The stem of a large gas valve needs a guide where it leaves its gland.

- The stem is 24.92 mm in diameter, stainless steel, and slides 40 mm at 10 mm/s when the valve switches.
- The stainless gland has a 32 mm bore, open at the top and 45.5 mm deep. The lowest 5.5 mm belong to a rod seal, which the guide must keep in place.
- With the valve shut, spanner flats on the stem begin 4 mm above the gland's top. The guide must stay below them.
- The plug's sealing face lies 300 mm below the gland's top and may wander 1.4 mm sideways before its bead meets the port's edge.
- Some stems lie level. Plug and stem then hang on the guide with about 40 N, centred 225 mm below the gland's top.
- No grease is allowed so near the pure nitrogen.
- Make 140 a year.

A steel stem sliding without grease in a stainless gland could seize, so I put tin bronze between them. CuSn12 stands slow, occasional strokes when dry, and at this size it is simply turned from bar.

The outside is 32.04 mm, a press fit of 0.04 mm in the gland, with a 2 mm taper to start it straight. The bore is 25 mm. Pressing closes it by about 0.04 mm at most, which leaves some 0.04 mm of the 0.08 mm clearance to run in. Bore and outside are turned in one chucking, so that they share an axis.

The bush is 40 mm long: it ends flush with the gland and its lower end holds the rod seal in. Even with the full 0.08 mm of play, the plug can wander only 0.04 + 0.08 x 260 / 40 = 0.56 mm, well under 1.4 mm. A level stem bears on the lower half of the bush and, the other way, on the upper half; their middles lie 20 mm apart. The lower half takes 40 x (225 - 10) / 20 = 430 N. That is 430 / (25 x 20) = 0.9 MPa, still little for tin bronze.

The model, in FreeCAD:

```python
"""Main bush. z = 0 is its lower end, 40 mm below the gland's top; z points out of the gland."""

import FreeCAD as App
import Part
from FreeCAD import Vector

stem = 25
bush = (32, 40)

d, length = bush[0] + 0.04, bush[1]

lead = Part.makeCone((d - 1) / 2, d / 2, 2)
body = Part.makeCylinder(d / 2, length - 2, Vector(0, 0, 2))
bore = Part.makeCylinder(stem / 2, length + 2, Vector(0, 0, -1))

result = lead.fuse(body).removeSplitter().cut(bore)
Part.show(result)
```
